- The outdoor insulator of a 400 V terminal: it holds a live 20 mm brass stem, carrying 361 A, clear of a transformer's steel cover.
- Datum: its seat, which must suit an EN 50386 (630 A) opening, so that standard spares fit.
- The cover is 5 thick, with a 45 hole; its top lies 3.2 below the datum. Between them is a squeezed rubber ring, 43 to 66 across.
- In the oil below, an insulating cup with a 45 bore surrounds the stem. Its mouth is 10.2 below the datum, its floor 40.2.
- On top, a rubber ring 38 across and a brass washer press down. A nut on the stem clamps the whole stack endwise.
- Terminals stand 110 apart.
- Rain, sun, -25 to 40 °C outside, oil to 100 °C inside, for 25 years.
- 4,000 a year.

Glazed porcelain stands sun, rain and hot oil for the 25 years asked, and it is strong in compression, which is how the nut loads it. The shape is round throughout, so it is turned from an extruded blank before firing.

The 22 mm bore leaves 1 round the stem. A spigot 43 across passes through the cover's 45 hole and reaches 35 down. It enters the cup by 25, so the oil gap between the two porcelains runs 25 up beside the spigot before it reaches the steel. It ends 5 above the cup's floor and never takes the clamping force, which goes through the foot.

The foot is 66 across, like the rubber ring. The top, 62 above the seat, is flat for the upper ring.

In between, one shed 68 across stands out 9 from the waist. Its edge droops by 1, so water drips off there and the waist below stays drier.

The model, in OpenSCAD:

```openscad
// LV porcelain.

$fn = 96;

SHED_FILLET = 4;
GLAZED_R = 2;
LV_FOOT_R = 33;
LV_FOOT_H = 12;
LV_WAIST_R = 25;
LV_SHED_R = 34;
LV_SHED_Z = 42;
LV_HEAD_R = 20;
LV_TOP = 62;
LV_FOOT_STEP = 3;
LV_SHED_LIP = 4;
LV_SHED_DROOP = 1;
LV_SPIGOT_R = 21.5;
LV_SPIGOT_L = 35;
LV_BORE_R = 11;

function xy(p) = [p[0], p[1]];
function unit(v) = v / norm(v);

// The arc of radius r that rounds corner p between its neighbours a and b.
function corner_arc(a, p, b, r) =
    let (
        u = unit(a - p),
        w = unit(b - p),
        half = acos(u * w) / 2,
        centre = p + unit(u + w) * r / sin(half),
        from = p + u * r / tan(half) - centre,
        start = atan2(from[1], from[0]),
        turn = sign(u[1] * w[0] - u[0] * w[1]) * (180 - 2 * half),
        steps = ceil($fn * abs(turn) / 360)
    )
    [for (i = [0 : steps])
        let (angle = start + turn * i / steps)
        centre + r * [cos(angle), sin(angle)]];

// A closed outline through [u, v] or [u, v, corner radius].
module outline(points) {
    n = len(points);
    polygon([
        for (i = [0 : n - 1])
            let (p = points[i])
            each len(p) == 3
                ? corner_arc(xy(points[(i + n - 1) % n]), xy(p), xy(points[(i + 1) % n]), p[2])
                : [p]
    ]);
}

module porcelain() {
    rotate_extrude()
        outline([
            [LV_BORE_R, -LV_SPIGOT_L],
            [LV_SPIGOT_R, -LV_SPIGOT_L, GLAZED_R],
            [LV_SPIGOT_R, 0],
            [LV_FOOT_R, 0, GLAZED_R],
            [LV_FOOT_R, LV_FOOT_H, SHED_FILLET],
            [LV_FOOT_R - LV_FOOT_STEP, LV_FOOT_H + LV_FOOT_STEP, SHED_FILLET],
            [LV_WAIST_R, LV_SHED_Z + LV_SHED_DROOP, GLAZED_R],
            [LV_SHED_R, LV_SHED_Z, GLAZED_R],
            [LV_SHED_R, LV_SHED_Z + LV_SHED_LIP, 1.5 * GLAZED_R],
            [LV_HEAD_R, LV_TOP, GLAZED_R],
            [LV_BORE_R, LV_TOP],
        ]);
}

porcelain();
```
